- Front half of a hand-held blind remote: frames four keys and holds their board.
- Datum: the remote's middle, z from its back plane.
- Key caps: 15.7 x 9.1 mm, round-ended, at x 0, y ±7.15 and ±21.45, faces at z 13. The strip that joins them has its top at z 11, with two eyes of 2.15 mm bore at (-12.2, ±11).
- Board: 64 x 31, z 6.6 to 7.6; 2.15 mm holes under the eyes, and 2.4 mm holes for 2.2 x 4.5 screws at (12.6, ±11). Its indicator is at (0, 28.7).
- Back half: rim at z 8.4, 79 x 36.6 with full-round ends; rebate 0.9 mm in from the outline, 1.4 deep. Its screws, 2.2 x 6.5, come through at (0, ±34.8) from seats that end at z 4.6. Two posts at (-12.2, ±11) stand under the board, up to z 6.6, with 2.15 mm bores down to z 2.
- Pressed with about 3 N; gets dropped.
- One per set, 50,000 sets a year.

All fixings go on the inside, so that the face shows only keys and a 1 mm indicator hole. The shell is ABS, 2 mm thick, and pulls straight out of its mould; the core forms bosses, lip and key holes together, which keeps the holes true to the pegs.

Each key hole leaves 0.2 mm round its cap, with a 0.15 mm chamfer at the face. Between the holes 4.8 mm of wall remains, enough to keep the face stiff.

On the left, two 2 mm pegs pass through the key strip's eyes and the board, so one pair of pegs lines up both. They end at z 4.6, 2 mm deep in the back's posts, which carry the board's left side when a key is pressed. On the right, two bosses end at z 7.6 and take the board's screws; the board stays put when the back comes off for a new cell.

Two more bosses reach down to z 4.6 for the back's screws. They are joined to the end walls, which brace them. The lip is 1.2 mm deep with a 0.3 mm lead-in.

The part in CadQuery (millimetres):

```python
"""Remote front."""

from math import radians, tan
import cadquery as cq

WALL, RIB_DRAFT = 2, 0.6
PLAY = 0.1
INSIDE_R = 0.5
LEAD_IN = 0.3
PILOT_D = 1.75
BOSS_D = 4.6
KEY_GAP = 0.2
LED_HOLE = 1
EYE_X = -12.2
PEG_D = 2
REMOTE_L = 79
REMOTE_W = 36.6
REMOTE_KEY_W, REMOTE_KEY_H, REMOTE_KEY_PITCH, REMOTE_LED_Y, REMOTE_KEY_CHAMFER = 15.7, 9.1, 14.3, 28.7, 0.15
REMOTE_KEY_YS = [(1.5 - k) * REMOTE_KEY_PITCH for k in range(4)]
REMOTE_FRONT_R = 4.5
REMOTE_T = 13
REMOTE_PARTING = 8.4
REMOTE_DRAFT = 2
REMOTE_INSIDE_R = 1.5
REMOTE_CEILING = REMOTE_T - WALL
REMOTE_BOARD_Z = 6.6
REMOTE_BOARD_T = 1
REMOTE_BOARD_TOP = REMOTE_BOARD_Z + REMOTE_BOARD_T
REMOTE_PEG_Y, REMOTE_PEG_FOOT, REMOTE_BOSS_X = 11, 4.6, 12.6
REMOTE_PEGS = [(EYE_X, end * REMOTE_PEG_Y) for end in (1, -1)]
REMOTE_BOARD_SCREWS = [(REMOTE_BOSS_X, end * REMOTE_PEG_Y) for end in (1, -1)]
REMOTE_SCREW_Y = 34.8
REMOTE_POST_Z = 4.6
REMOTE_REBATE, REMOTE_LIP_H = 0.9, 1.2


def peg(points, d, z0, z1, angle=0.0):
    """Round bosses or core pins at the points, d across at z0 and narrowing toward z1."""
    base, way = cq.Vector(0, 0, z0), cq.Vector(0, 0, 1 if z1 > z0 else -1)
    height = abs(z1 - z0)
    if angle:
        pin = cq.Solid.makeCone(d / 2, d / 2 - height * tan(radians(angle)), height, base, way)
    else:
        pin = cq.Solid.makeCylinder(d / 2, height, base, way)
    return cq.Workplane("XY").pushPoints(points).eachpoint(lambda loc: pin.moved(loc))


def mouth(points, d, z, way):
    """The lead-in of holes of diameter d that start at z and run that way."""
    return peg(points, d + 2 * LEAD_IN, z, z + way * LEAD_IN, 45)


def remote_plan(z, inset=0.0):
    """The remote's round-ended outline at height z."""
    return cq.Workplane("XY", origin=(0, 0, z)).slot2D(REMOTE_L - 2 * inset, REMOTE_W - 2 * inset, 90)


def tub(inset, z0, z1, angle, radius):
    """A drafted body whose far edge is rounded."""
    return remote_plan(z0, inset).extrude(z1 - z0, taper=angle).faces(">Z").edges().fillet(radius)


shell = tub(0, REMOTE_PARTING, REMOTE_T, REMOTE_DRAFT, REMOTE_FRONT_R).cut(
    tub(WALL, REMOTE_PARTING, REMOTE_CEILING, REMOTE_DRAFT, REMOTE_INSIDE_R)
)

keys = (
    cq.Workplane("XY", origin=(0, 0, REMOTE_CEILING))
    .pushPoints([(0, y) for y in REMOTE_KEY_YS])
    .slot2D(REMOTE_KEY_W + 2 * KEY_GAP, REMOTE_KEY_H + 2 * KEY_GAP)
    .extrude(REMOTE_T - REMOTE_CEILING)
)
shell = (
    shell.cut(keys)
    .edges(cq.selectors.BoxSelector((-9, -27, REMOTE_T - 0.05), (9, 27, REMOTE_T + 0.05)))
    .chamfer(REMOTE_KEY_CHAMFER)
)
shell = shell.cut(peg([(0, REMOTE_LED_Y)], LED_HOLE, REMOTE_CEILING, REMOTE_T))

lip = (
    remote_plan(REMOTE_PARTING - REMOTE_LIP_H, REMOTE_REBATE + PLAY)
    .extrude(REMOTE_LIP_H)
    .faces("<Z")
    .edges()
    .chamfer(LEAD_IN)
    .cut(remote_plan(REMOTE_PARTING - REMOTE_LIP_H, WALL).extrude(REMOTE_LIP_H))
)
shell = shell.union(lip)

# on the left, pegs through keys and board; on the right, bosses to which the board is screwed
shell = (
    shell.union(peg(REMOTE_PEGS, PEG_D, REMOTE_CEILING, REMOTE_PEG_FOOT, RIB_DRAFT))
    .union(peg(REMOTE_BOARD_SCREWS, BOSS_D, REMOTE_CEILING + PLAY, REMOTE_BOARD_TOP, RIB_DRAFT))
    .cut(peg(REMOTE_BOARD_SCREWS, PILOT_D, REMOTE_BOARD_TOP, REMOTE_CEILING + INSIDE_R + 2 * PLAY, RIB_DRAFT))
    .cut(mouth(REMOTE_BOARD_SCREWS, PILOT_D, REMOTE_BOARD_TOP, 1))
)

# bosses for the back's screws, joined to the end walls
screws = [(0, end * REMOTE_SCREW_Y) for end in (1, -1)]
root_h = REMOTE_CEILING + PLAY - (REMOTE_PARTING - REMOTE_LIP_H)
roots = (
    cq.Workplane("XY", origin=(0, 0, REMOTE_CEILING + PLAY))
    .pushPoints([(0, end * (REMOTE_SCREW_Y + BOSS_D / 2 - PLAY)) for end in (1, -1)])
    .slot2D(2 * BOSS_D, BOSS_D + 2 * PLAY, 90)
    .extrude(-root_h, taper=RIB_DRAFT)
    .intersect(remote_plan(REMOTE_PARTING - REMOTE_LIP_H, WALL - PLAY).extrude(root_h))
)
shell = (
    shell.union(roots)
    .union(peg(screws, BOSS_D, REMOTE_PARTING - REMOTE_LIP_H, REMOTE_POST_Z, RIB_DRAFT))
    .cut(peg(screws, PILOT_D, REMOTE_POST_Z, REMOTE_CEILING + INSIDE_R, RIB_DRAFT))
    .cut(mouth(screws, PILOT_D, REMOTE_POST_Z, 1))
)

result = shell
```
